A battery vehicle that wraps pallets carries its rear axle on two upright plates under a steel deck. This part ties those plates together at the back. Heights are from the deck's underside, widths from the centreline.

- The axle plates are 8 mm steel, with outer faces 230 mm out on each side. Their rear edges are upright, 110 mm behind the axle, and run from the deck down to 145 mm below it.
- The axle's gear case reaches 75 mm behind the axle.
- In corners the wheels take 440 N sideways at the floor, 265 mm below the deck.
- It also stores two flat transport bars, one on the other, each 30 mm wide and 4 mm thick with M10 holes 302 mm apart.
- Indoor use, painted with the chassis; 200 a year.

The side force tries to fold the two axle plates over at the deck: 440 N x 265 mm is 117 N m. A flat plate across their rear edges takes that in its own plane, where it is stiffest, so no ribs or folds are needed.

I cut it by laser from 6 mm S235, which welds readily to the 8 mm edges and the deck. It is 460 mm wide, flush with the outer faces of the axle plates, and 135 mm high. That stops 10 mm above the end of their upright edges and leaves room to finish the weld. It stands 35 mm clear of the gear case.

Two 11 mm holes, 302 mm apart and 65 mm below the deck, take M10 bolts for the stored bars. That is close to mid-height, so the bars lie wholly on the plate.

The model, in build123d:

```python
"""Rear plate."""

import math
from build123d import *

CUT = Mode.SUBTRACT
CLEAR = {3: 3.4, 4: 4.5, 5: 5.5, 6: 6.6, 8: 9, 10: 11, 12: 13.5}  # ISO 273 medium
DECK_Z = 265
AXLE_PLATE_Y = 222
AXLE_PLATE_T = 8
REAR_PLATE_T = 6
REAR_PLATE_Z = 130
FOOT_BOLT_X = 58
FOOT_BOLT_Z = (55, 175, 295)
LUG_PIN = (-76, 388)
FOLD = 90
STAY_Z = 200


def polar(radius, angle, about=(0, 0)):
    return about[0] + radius * math.cos(math.radians(angle)), about[1] + radius * math.sin(math.radians(angle))


def circle_of(count, pcd, about=(0, 0), first=0):
    return [polar(pcd / 2, first + k * 360 / count, about) for k in range(count)]


def bearing_of(a, b):
    return math.degrees(math.atan2(b[1] - a[1], b[0] - a[0]))


LOWEST_BOLT = (FOOT_BOLT_X, FOOT_BOLT_Z[0])
STAY_HOLES = circle_of(2, round(math.dist((FOOT_BOLT_X, FOOT_BOLT_Z[-1]), polar(math.dist(LUG_PIN, LOWEST_BOLT), bearing_of(LUG_PIN, LOWEST_BOLT) + FOLD, LUG_PIN))))


def across(axis, span):
    return {"x": Plane.YZ.offset(min(span)), "y": Plane.XZ.offset(-max(span)), "z": Plane.XY.offset(min(span))}[axis]


def pad(corners, span, axis="z", mode=Mode.ADD):
    """Extrudes an outline; a corner's third number is its radius."""
    with BuildSketch(across(axis, span)) as sketch:
        Polygon(*[c[:2] for c in corners], align=None)
        for corner in (c for c in corners if len(c) > 2 and c[2]):
            fillet(sketch.vertices().sort_by_distance(corner[:2])[0], corner[2])
    extrude(sketch.sketch, abs(span[1] - span[0]), dir=across(axis, span).z_dir, mode=mode)


def block(u, v, span, axis="z", r=0, mode=Mode.ADD):
    pad([(u[0], v[0], r), (u[1], v[0], r), (u[1], v[1], r), (u[0], v[1], r)], span, axis, mode)


def both(size, about=0):
    return about - size / 2, about + size / 2


def boss(d, span, points=((0, 0),), axis="z", mode=Mode.ADD):
    with BuildSketch(across(axis, span)) as sketch:
        with Locations(*points):
            Circle(d / 2)
    extrude(sketch.sketch, abs(span[1] - span[0]), mode=mode)


def holes(d, span, points=((0, 0),), axis="z"):
    boss(d, span, points, axis, CUT)


with BuildPart() as plate:
    block(both(2 * (AXLE_PLATE_Y + AXLE_PLATE_T)), (REAR_PLATE_Z - DECK_Z, 0), (0, REAR_PLATE_T), "x")
    holes(CLEAR[10], (0, REAR_PLATE_T), [(y, STAY_Z - DECK_Z) for y, _ in STAY_HOLES], "x")

result = plate.part
```
